- Limits a control spindle's turn when its knob, which has stops of its own for 270°, isn't fitted. It must act about 3° after those stops would.
- Spindle (datum: its axis): a seat of Ø6.8 with a flat 3 mm from the axis, 1.2 mm long, between a Ø8 shoulder and a clip groove.
- Fixed stop: an upright tab, 3 mm wide, between radii 8.5 and 9.7. It covers the washer's whole axial travel of 0.56 mm. Seen from the spindle's free end with the seat's flat up, it stands at the left at one end of the knob's turn and below at the other, and passes the flat in between.
- A coil spring, Ø14 outside, pushes on the washer's rear with 27 to 30 N and rubs as the spindle turns.
- Load: fingers on a bare 6 mm spindle.
- Inside a closed box; 50,000 a year.

A flat part with a keyed bore suits one stroke of a compound die: DC01 steel, 1.2 mm to fill the seat, then zinc plated.

The body is Ø14, so the spring's last coil bears on it fully, and it passes the tab with 1.5 mm to spare. One lug reaches out to radius 9.8, across the tab's full depth.

The lug fills a quarter turn, less 1.7 mm on each side. Its two edges are square to each other and end up parallel to the tab's sides, so they meet it within about 1.3° of flat. The tab's half width is 1.5 mm, which leaves 0.2 mm at either end of the 270°. At a radius of about 9 mm that is 1.3°.

The bore is 0.03 mm larger than the seat all round, flat included. That lets the washer slide on, but the flat reaches only 1.6 mm to either side of its middle. With the washer pushed to one side, the play is 0.06 mm, and 0.06 / 1.6 = 0.0375 rad, or about 2°. The spindle turns on by that much once the lug meets the tab, so with the 1.3° it stops about 3° past the knob's stops. Lug edges 2 mm from the centre lines would leave 0.5 mm to the tab, which is 3° by itself, and the spindle would stop about 5° past them.

CAD program (CadQuery, mm):

```python
"""Stop washer. z points to the spindle's free end; the other way up, the lug would stand 90° out."""

import math

import cadquery as cq

PLATE_T = 1.2
STOP_W = 3
STOP_SPARE = 0.2  # 1.3°; the play on the seat adds about 2°
WASHER_R = 7
LUG_R = 9.8
SEAT_D = 6.8
SEAT_FLAT = 3

stop = -STOP_W / 2 - STOP_SPARE
lug = (
    cq.Workplane("XY")
    .circle(LUG_R)
    .extrude(PLATE_T)
    .intersect(
        cq.Workplane("XY")
        .center(stop - LUG_R / 2, stop - LUG_R / 2)
        .rect(LUG_R, LUG_R)
        .extrude(PLATE_T)
    )
)
washer = cq.Workplane("XY").circle(WASHER_R).extrude(PLATE_T).union(lug)

# D-shaped seat, flat towards +y
seat_r = SEAT_D / 2 + 0.03
flat_y = SEAT_FLAT + 0.03
flat_x = math.sqrt(seat_r**2 - flat_y**2)
seat = (
    cq.Workplane("XY")
    .moveTo(-flat_x, flat_y)
    .threePointArc((0, -seat_r), (flat_x, flat_y))
    .close()
    .extrude(PLATE_T)
)

result = washer.cut(seat)
```
